- Base of a welded pedestal that carries a spray robot and its valve cabinet on a casting machine's platen.
- Datum: the robot's vertical axis.
- Platen: M20 threads at x = -72 and 17, y = ±75; 14 mm pin positions at x = -72 and 17, y = 0.
- Four 80 mm square legs stand on the plate, centred at x = -140 and 85, y = ±110.
- Load: 315 kg, and about 2,000 N m of tipping when the arm brakes hard.
- Fitters must be able to jack up the -x edge to level the unit.
- Warm and wet.
- 200 a year.

The bolts stand inside the legs, so the plate bends between them. Tipping gives 2,000/(2 x 0.089) = 11.2 kN a bolt, and the nearest leg face is 28 mm away. On a strip as wide as a leg, 20 mm of S235 sees about 59 MPa. The thickness also gives the jacking threads a full hold.

The outline is 365 x 340 mm with 20 mm corners. It leaves 20 mm outside the legs for the weld on three sides. On the fourth it leaves 40 mm, where two M16 holes at y = ±70 take jacking screws.

The plate is laser-cut, with 22 mm holes for the bolts. The 14 mm pin holes are drilled and the M16 holes tapped. Its edges are ground, because hands meet them, and it is painted after welding.

The model, in build123d:

```python
"""Foot plate."""

import math
from dataclasses import dataclass
from build123d import *

PITCH = {3: 0.5, 4: 0.7, 5: 0.8, 6: 1.0, 8: 1.25, 10: 1.5, 12: 1.75, 16: 2.0}  # ISO 261
CLEAR = {3: 3.4, 4: 4.5, 5: 5.5, 6: 6.6, 8: 9, 10: 11, 12: 13.5, 16: 18, 20: 22}  # ISO 273, medium; but M16, which has 17.5 there
DRILL_POINT = math.tan(math.radians(20)) / 2  # length of a 140 degree point, in diameters
CUT = Mode.SUBTRACT
MIDDLE = (0, 0)


def spot(axis, level, uv=MIDDLE):
    """The point at level on an axis; uv are the other two coordinates, in the order x, y, z."""
    xyz = list(uv)
    xyz.insert("xyz".index(axis[-1]), level)
    return Vector(*xyz)


def toward(way):
    """The unit vector of "+x", "-y" and so on."""
    return spot(way, -1 if way[0] == "-" else 1)


def seat(way, level, uv=MIDDLE, turn=0):
    """The place of a part whose z points that way."""
    return Location(Plane(spot(way, level, uv), spot(way, 0, (1, 0)), toward(way))) * Rot(0, 0, turn)


def board_of(axis, level):
    """The sketch plane across an axis."""
    return {"x": Plane.YZ.offset(level), "y": Plane.XZ.offset(-level), "z": Plane.XY.offset(level)}[axis[-1]]


def grid(us, vs):
    return [(u, v) for u in us for v in vs]


def both(size):
    return -size, size


def oblong(u0, u1, v0, v1, r=0):
    return [(u0, v0, r), (u1, v0, r), (u1, v1, r), (u0, v1, r)]


def neighbours(corners):
    """Each corner with its radius and the unit vectors to the corners before and after it."""
    points = [Vector(c[0], c[1]) for c in corners]
    for k, (p, c) in enumerate(zip(points, corners)):
        yield p, c[2] if len(c) > 2 else 0, (points[k - 1] - p).normalized(), (points[(k + 1) % len(points)] - p).normalized()


def outline(corners):
    """The face inside corners (u, v) or (u, v, radius)."""
    if not isinstance(corners, list):
        return corners
    turns, edges = [], []
    for p, r, a, b in neighbours(corners):
        half = math.radians(a.get_angle(b)) / 2
        turns.append((p + a * (r / math.tan(half)), p + (a + b).normalized() * (r / math.sin(half) - r), p + b * (r / math.tan(half))) if r else (p,))
    for here, after in zip(turns, turns[1:] + turns[:1]):
        if len(here) > 1:
            edges.append(Edge.make_three_point_arc(*here))
        if (after[0] - here[-1]).length > 1e-6:
            edges.append(Edge.make_line(here[-1], after[0]))
    return Face(Wire(edges))


def slab(corners, axis, a, b, mode=Mode.ADD):
    """Extrudes an outline along an axis, from a to b."""
    with BuildSketch(board_of(axis, a), mode=Mode.PRIVATE) as sketch:
        add(outline(corners))
    return extrude(sketch.sketch, amount=abs(b - a), dir=spot(axis, math.copysign(1, b - a)), mode=mode)


def circles(d, spots):
    with BuildSketch(mode=Mode.PRIVATE) as sketch:
        with Locations(*spots):
            Circle(d / 2)
    return sketch.sketch


def rods(d, axis, a, b, spots=(MIDDLE,), mode=Mode.ADD):
    return slab(circles(d, spots), axis, a, b, mode)


@dataclass
class Holes:
    """Like holes in the face at level, which looks that way. kind: drill, ream, tap (d and depth are the thread's) bore or deep (both with a flat floor)."""
    name: str
    way: str
    level: float
    spots: list
    d: float
    depth: float
    kind: str = "drill"
    through: bool = False
    lead: float = 0  # lead-in chamfer
    pitch: float = 0  # if not coarse
    above: float = 0  # metal that may stand over the face
    reach: float = 0  # how far the face lies below what is round it
    fit: bool = False  # H7
    point: float = DRILL_POINT
    under: float = 1  # drilled below a blind reamed hole

    @property
    def thread_pitch(self):
        return self.pitch or PITCH[self.d]

    @property
    def pilot(self):
        """Diameter and depth of the drilled hole."""
        if self.kind == "tap":
            return round((self.d - self.thread_pitch) * 20) / 20, self.depth + (0 if self.through else 3 * self.thread_pitch)
        if self.kind == "ream":
            return self.d - (0.2 if self.d > 4 else 0.1), self.depth + (0 if self.through else self.under)
        return self.d, self.depth

    def tools(self):
        r, (pilot, deep) = self.d / 2, self.pilot
        points = [(0, self.above), (r + self.lead, self.above), *([(r + self.lead, 0), (r, -self.lead)] if self.lead else []), (r, -self.depth)]
        if self.through or self.kind in ("bore", "deep"):
            points.append((0, -self.depth))
        else:
            points += [(pilot / 2, -self.depth), (pilot / 2, -deep), (0, -deep - self.point * pilot)]
        tool = Solid.revolve(Plane.XZ * outline(list(dict.fromkeys(points))), 360, Axis.Z)
        return [seat(self.way, self.level, uv) * tool for uv in self.spots]

    def threads(self):
        ends = [spot(self.way, self.level, uv) for uv in self.spots]
        return [{"male": False, "d": self.d, "pitch": self.thread_pitch, "from": list(p), "to": list(p - toward(self.way) * self.depth)} for p in ends]


def tapped(name, way, level, spots, m, depth, **more):
    return Holes(name, way, level, spots, m, depth, "tap", **more)


def machine(features):
    """Cuts faces, seats and holes into the part that is being built."""
    for feature in features:
        add(feature.tools(), mode=CUT)


FOOT_TOP = 20
JACK_SCREW = (-200, 70)
FOOT_HOLES = [
    tapped("jacking holes", "+z", FOOT_TOP, grid(JACK_SCREW[:1], both(JACK_SCREW[1])), 16, FOOT_TOP, through=True),
    Holes("dowel holes", "+z", FOOT_TOP, grid((-72, 17), [0]), 14, FOOT_TOP, through=True),
]

with BuildPart() as plate:
    slab(oblong(-220, 145, *both(170), 20), "z", 0, FOOT_TOP)
    rods(CLEAR[20], "z", 0, FOOT_TOP, grid((-72, 17), both(75)), CUT)  # M20 bolts into the casting machine's platen
    machine(FOOT_HOLES)

result = plate.part
```
